Design the left lower leg of a small humanoid, between knee and ankle motors. Five a year; it falls often.

Datum: knee axis and the leg's mid-plane, y outward. The ankle axis lies 160 mm below.

- Knee motor: output face at y = 13, six M4 threads on a 42 mm circle, a centring recess 26 mm wide and 2 mm deep, and two 4 mm pins that stand 3 mm out of the face on the 42 mm circle. The thigh's ring around it reaches y = 17 and radius 49. The knee folds from straight to 130°.
- Ankle motor, which you carry: 92 mm in diameter, lying inboard. Its case face is at y = 11, with six M4 threads on an 80 mm circle.
- Foot: a side plate between y = 18 and 24 swings 55° each way about the ankle. Stop it solidly 1 to 5° beyond. An ankle plate between y = 24 and 30 joins it to the ankle motor's output, by a 52 mm boss that passes through your part.
- Knee plate: 4 mm thick, lies on your outer face at y = 25, and shares the output's screws.
- Leads: cross behind the leg, from outside to the ankle motor.

Either motor can give 34 N m.

A cup, a beam and a disc in one piece call for printing, so I use PA12 powder.

At the top, a 78 mm disc outside the thigh's ring bolts to the knee. Its boss reaches in to the output and centres in the recess. At the bottom, a ring 6 mm thick bears on the ankle motor, and a cup 14 mm deep with a 2.7 mm wall steadies the case.

Nylon creeps under screws, so every M4 hole is a seat for a steel sleeve. At 34 N m a knee screw carries 270 N, or 4 MPa on a sleeve of 6 × 11 mm. A case screw carries 142 N, or 7 MPa on 7 × 3 mm.

The beam is 31 mm thick. A pocket from the inner side leaves a 10 mm outer wall, in which the knee plate's small screws form their threads.

In front, the beam's lower edge stops the foot's plate at about 56° toe-up. A lug behind meets its rear edge squarely at 60° toe-down, where the axis is zeroed. A round notch in the rear edge lets the leads through.

The model, in CadQuery:

```python
"""Shank left."""

import math
import cadquery as cq

SHANK = 160
TOE_DOWN_STOP = 60
CLEARANCE = {2: 2.4, 2.5: 2.9, 3: 3.4, 4: 4.5}
SINK = 2.24  # ISO 10642 head over thread
INSERT = 5
OUTPUT_SLEEVE, CASE_SLEEVE, SLEEVE_FLANGE = (6, 8), (7, 10), 1  # every M4 screw in nylon has a steel sleeve: body and flange
SLEEVE_PRESS = 0.08
PRINT_PLAY = 0.3
LEAD_IN = 0.5
ACTUATOR_R = 46
ACTUATOR_FACE = -2
ACTUATOR_BACK = -44
OUTPUT_BOLT_R = 21
OUTPUT_BOLT_ANGLES = (45, 90, 135, 225, 270, 315)
OUTPUT_PIN = 4
OUTPUT_PIN_RISE = 3
PILOT_R = 13
NYLON_PILOT = (PILOT_R - 0.15, 1.7)
CASE_BOLT_R = 40
CASE_BOLTS = 6
CASE_GRIP = 4
RING_T = 6
RING_R_OUT = 49
CUP_DEPTH = 14
BOSS_R = 26
RING_BORE_R = 28
LINK_BEVEL = 6
KNEE_CLAMP = (78, 0)
KNEE_OUTPUT_Y = 13
SHANK_Y = (-6, 18, 25)
KNEE_DISC_R = 39
SHANK_SIDE = [(0, 0), (27, 28), (54, 6), (54, -35), (50, -38), (50, -138), (0, -160), (-26, -120), (-12, -86, 20), (-13, -55, 20), (-25, -30)]
SHANK_POCKET = [(-4, -60), (42, -48), (42, -112), (-4, -102)]
SHANK_LUG, SHANK_NOTCH, SHANK_SCREWS = [(-12, -58), (-27, -61), (-27, -77), (-12, -80)], (-17, -91, 7), ((39, 1), (41, -28), (13, -111))
ANKLE_STOP, ANKLE_STOP_T, ANKLE_CLEAR_R = [(9, -125, 3), (50, -103), (50, -136), (23, -136)], 6, 33
ANKLE_LUG_Y = 23.5
ANKLE_CLOCK = 45
KNEE_PLATE_LEAN = 19
KNEE_PLATE_BOLTS = (56, 67, 78, 89)
KNEE_PLATE_ROW = 14
CHEEK = [(-23, -25, 2), (-26, -57, 4), (16, -60, 10), (66, -48, 1), (66, -44, 1), (39, -22, 4), (24, -23, 6), (8, -28, 20), (-10, -28, 6)]
LEFT = (0, 1, 0)


def polar(r, angle):
    return r * math.cos(math.radians(angle)), r * math.sin(math.radians(angle))


def circle_of(r, angles):
    return [polar(r, a) for a in angles]


def slab(points, y_in, y_out, radius=0):
    """Extrudes a side view, (x, z) or (x, z, corner radius), between two values of y."""
    body = cq.Workplane("XZ", origin=(0, y_out, 0)).polyline([p[:2] for p in points]).close().extrude(y_out - y_in)
    for p in points:
        r = p[2] if len(p) > 2 else radius
        if r:
            corner = cq.selectors.NearestToPointSelector((p[0], (y_in + y_out) / 2, p[1]))
            body = body.edges(corner).fillet(r)
    return body


def barrel(seat, r, low, high, points=((0, 0),)):
    """A cylinder from low to high along the seat's z axis, at each of these points."""
    return cq.Workplane(seat).workplane(offset=low).pushPoints(list(points)).circle(r).extrude(high - low)


def turned(seat, points):
    """Revolves a half section (r, y) about the axis of a seat that looks outward."""
    return cq.Workplane("XY", origin=seat.origin.toTuple()).polyline(points).close().revolve(360, (0, 0, 0), (0, 1, 0))


def sunk_hole(seat, d, depth):
    """A clearance hole with a 90 degree countersink."""
    r, rim = CLEARANCE[d] / 2, SINK * d / 2
    return turned(seat, [(0, -depth), (r, -depth), (r, r - rim), (rim, 0), (0, 0)])


def sleeve_holes(seat, points, head, sleeve, length, room):
    """Seats for flanged sleeves under screw heads at this height, with a counterbore of height room above."""
    body = barrel(seat, (sleeve[0] - SLEEVE_PRESS) / 2, head - length - 1, head, points)
    return body.union(barrel(seat, sleeve[1] / 2 + PRINT_PLAY, head - SLEEVE_FLANGE, head + room, points))


def side_seat(x, y, z, clock=0):
    """A seat that looks outward, with its x axis turned from forward toward up."""
    c, s = polar(1, clock)
    return cq.Plane(origin=(x, y, z), xDir=(c, 0, s), normal=LEFT)


KNEE_OUTPUT = side_seat(0, KNEE_OUTPUT_Y, 0, KNEE_PLATE_LEAN - 90)
ANKLE_SEAT = side_seat(0, KNEE_OUTPUT_Y, -SHANK, ANKLE_CLOCK)
KNEE_GRIP = SHANK_Y[2] - KNEE_OUTPUT_Y
KNEE_PLATE_SEAT = side_seat(0, SHANK_Y[2], 0, KNEE_PLATE_LEAN - 90)
knee_plate_bolts = [(x, s * KNEE_PLATE_ROW) for x in KNEE_PLATE_BOLTS for s in (1, -1)]
shank_screws = [side_seat(x, SHANK_Y[2], z) for x, z in SHANK_SCREWS]


def case_ring(seat, r):
    """A ring that bears on an actuator's face, with a cup round its housing."""
    return barrel(seat, r, ACTUATOR_FACE - CUP_DEPTH, ACTUATOR_FACE + RING_T)


def case_room(seat):
    """Room for an actuator behind its ring, and the bore for its output."""
    r, mouth = ACTUATOR_R + PRINT_PLAY, ACTUATOR_FACE - CUP_DEPTH
    return turned(seat, [(0, RING_T), (RING_BORE_R, RING_T), (RING_BORE_R, ACTUATOR_FACE), (r, ACTUATOR_FACE), (r, mouth + LEAD_IN), (r + LEAD_IN, mouth), (r + LEAD_IN, ACTUATOR_BACK - 2), (0, ACTUATOR_BACK - 2)])


def case_holes(seat, room=0):
    """Seats for all six of an actuator's case screws."""
    points = circle_of(CASE_BOLT_R, [(k + 0.5) * 360 / CASE_BOLTS for k in range(CASE_BOLTS)])
    return sleeve_holes(seat, points, ACTUATOR_FACE + CASE_GRIP, CASE_SLEEVE, CASE_GRIP, RING_T - CASE_GRIP + room)


def output_boss(seat, height, pilot=NYLON_PILOT):
    """A boss on an actuator's output, with a pilot that enters its recess."""
    r, low = pilot[0], -pilot[1]
    return turned(seat, [(0, low), (r - LEAD_IN, low), (r, low + LEAD_IN), (r, 0), (BOSS_R, 0), (BOSS_R, height), (0, height)])


def make_shank_left():
    """A disc on the knee's output, a pocketed beam, and a cup for the ankle actuator."""
    inner, step, outer = SHANK_Y
    knee, ankle, ring_top = side_seat(0, 0, 0), side_seat(0, 0, -SHANK), KNEE_OUTPUT_Y + ACTUATOR_FACE + RING_T

    # the beam, with a bevel on the rear edge of its outer face, between the two joints
    shank = (
        slab(SHANK_SIDE, inner, outer)
        .faces(">Y")
        .edges()
        .filter(lambda e: e.BoundingBox().xmax < -1)
        .chamfer(LINK_BEVEL)
    )
    shank = (
        shank.union(slab(SHANK_LUG, inner, 10, 1.5))
        .cut(barrel(knee, RING_R_OUT + 1.5, inner, step))
        .cut(cq.Workplane("XY").box(70, step - inner, 66, centered=False).translate((0, inner, -26)))
        .union(barrel(knee, KNEE_DISC_R, step, outer))
        .union(output_boss(KNEE_OUTPUT, step - KNEE_OUTPUT_Y))
    )

    # the ankle's stop and cup
    ankle_way = [(0, -SHANK), (22, 23 - SHANK), (60, 23 - SHANK), (60, -SHANK - 10), (-40, -SHANK - 10), (-40, 30 - SHANK)]
    shank = (
        shank.union(slab(ANKLE_STOP, outer, outer + ANKLE_STOP_T))
        .cut(barrel(ankle, ANKLE_CLEAR_R, ring_top, outer + ANKLE_STOP_T))
        .cut(slab(ankle_way, ring_top, outer + ANKLE_STOP_T))
        .union(case_ring(ANKLE_SEAT, RING_R_OUT))
    )

    # a lug that meets the cheek's rear edge squarely at TOE_DOWN_STOP
    c, s = polar(1, -TOE_DOWN_STOP)
    high, low = ((c * p[0] - s * p[1], s * p[0] + c * p[1]) for p in CHEEK[:2])
    lug_plane = cq.Workplane("XZ", origin=(0, ANKLE_LUG_Y, -SHANK))
    lug = (
        lug_plane.polyline([high, low, (-RING_R_OUT, RING_R_OUT), (-18, 45), (-12, 20)])
        .close()
        .extrude(ANKLE_LUG_Y - ring_top)
        .intersect(lug_plane.circle(RING_R_OUT).circle(ANKLE_CLEAR_R).extrude(ANKLE_LUG_Y - ring_top))
    )
    shank = shank.union(lug).cut(case_room(ANKLE_SEAT)).cut(case_holes(ANKLE_SEAT, room=16))

    # holes in nylon for the knee output's pins, and for the sleeves of its screws
    output_bolts = circle_of(OUTPUT_BOLT_R, OUTPUT_BOLT_ANGLES)
    output_pins = circle_of(OUTPUT_BOLT_R, (0, 180))
    shank = shank.cut(sleeve_holes(KNEE_OUTPUT, output_bolts, KNEE_GRIP, OUTPUT_SLEEVE, KNEE_GRIP, 0)).cut(
        barrel(KNEE_OUTPUT, (OUTPUT_PIN + PRINT_PLAY) / 2, 0, OUTPUT_PIN_RISE + 1, output_pins)
    )

    shank = shank.cut(slab(SHANK_POCKET, inner, outer - 10, 3))
    shank = shank.cut(barrel(side_seat(SHANK_NOTCH[0], 0, SHANK_NOTCH[1]), SHANK_NOTCH[2], inner, outer))  # way for the ankle's leads

    # holes that small screws close until pads are fitted
    for seat in shank_screws:
        shank = shank.cut(sunk_hole(seat, 2, 1.4)).cut(barrel(seat, 0.85, -6.5, 0))

    shank = shank.cut(barrel(KNEE_PLATE_SEAT, 1.05, -8.5, 0, knee_plate_bolts))  # pilot holes for thread-forming screws
    # a seat for a heat-set M3 insert, with room beneath for the screw's tip
    return shank.cut(barrel(KNEE_PLATE_SEAT, 2, -INSERT - 2, 0, [KNEE_CLAMP]))


result = make_shank_left()
```
